A connector block is screwed to a flat milled seat on a motor's frame, and the joint must keep out coolant to IP67. Put the datum at the connector's axis, with x along the motor. The block's foot runs from x = −19 to 42 mm and 30 mm to either side. At each corner a bare metal land, 9.5 mm square, stands on the seat for earthing and holds the rest of the foot 1.55 mm above it. The opening for wires runs from x = −14.2 to 36 mm and 14.2 mm to either side, and must stay free. The joint reaches 100 °C. Fitters lay the part in place by hand, 20,000 times a year.

The gap is fixed at 1.55 mm by metal, so the sheet's thickness sets the squeeze. NBR of 2 mm is pressed by 22%, and a sheet 0.2 mm thin still by 14%. Nitrile resists coolant, and a flat shape can be cut on a steel-rule die.

The inside follows the wire opening. The outside follows the foot at both ends, which leaves a band 4.8 mm wide at the narrowest place, behind the connector.

Rubber under a land would break the earth contact, so the corners are cut away with 1.5 mm to spare. A gap of 0.3 mm would be too little. Rubber keeps its volume, so the band beside a land, then 6 mm wide and pressed from 2 to 1.55 mm, would spread by 6 × (2 / 1.55 − 1) = 1.7 mm, about 0.9 mm to each side, and could be nipped under the land before the metal meets. With 1.5 mm the band is 4.8 mm wide, as it is behind the connector, and spreads by 0.7 mm to each side, which leaves 0.8 mm for a gasket laid by eye. The block hides the gasket once it is lowered, so the fitter first turns the block over, lines the gasket up with the wire opening and fixes it there with a few dabs of contact adhesive, clear of the lands. Along the two long sides the gasket reaches 23 mm from the middle. These tabs enter the room between the lands by 2.5 mm, but end 1.5 mm short of each land, so it is the adhesive that keeps the gasket from sliding along the motor while the block is lowered. The screws pass through the lands, so the gasket needs no holes for them.

The model, in FreeCAD:

```python
"""Block gasket."""

import math

import FreeCAD as App
import Part
from FreeCAD import Vector

DRAFT = 1.5
GASKET_T = 2
GASKET_ROOM = 1.5  # clear of the lands: 0.7 for the pressed rubber's spread, and 0.8 for laying by eye
BLOCK_H = 20
BLOCK_BORE = 27
BLOCK_BACK = -19
BLOCK_FRONT = 42
BLOCK_W = 60
BLOCK_LAND, GASKET_TAB = 9.5, 2.5  # a land at each corner of the foot, and the gasket's tabs between them
PORCH_FRONT = 39
PORCH_WALL = 3


def lean(height, angle=DRAFT):
    return height * math.tan(math.radians(angle))


def block_seat(less=0):
    """Milled out for the gasket; the four corners stay high and bear on the frame."""
    land = BLOCK_LAND + less
    length, width = BLOCK_FRONT - BLOCK_BACK, BLOCK_W - 2 * land
    along = Part.makeBox(length, width, GASKET_T, Vector(BLOCK_BACK, -width / 2, 0))
    across = Part.makeBox(length - 2 * land, BLOCK_W, GASKET_T, Vector(BLOCK_BACK + land, -BLOCK_W / 2, 0))
    return along.fuse(across).removeSplitter()


def block_room():
    """The opening for wires, which the gasket leaves free."""
    half, front = BLOCK_BORE / 2 + lean(BLOCK_H, DRAFT + 0.5), PORCH_FRONT - PORCH_WALL
    room = Part.makeBox(front + half, 2 * half, GASKET_T, Vector(-half, -half, 0))
    corners = [e for e in room.Edges if e.BoundBox.ZLength > GASKET_T / 2]
    return room.makeFillet(PORCH_WALL + 1, corners)


tabs_w = BLOCK_W - 2 * (BLOCK_LAND - GASKET_TAB)
tabs = Part.makeBox(BLOCK_FRONT - BLOCK_BACK, tabs_w, GASKET_T, Vector(BLOCK_BACK, -tabs_w / 2, 0))
gasket = block_seat(GASKET_ROOM).common(tabs).cut(block_room())

result = gasket.removeSplitter()
Part.show(result)
```
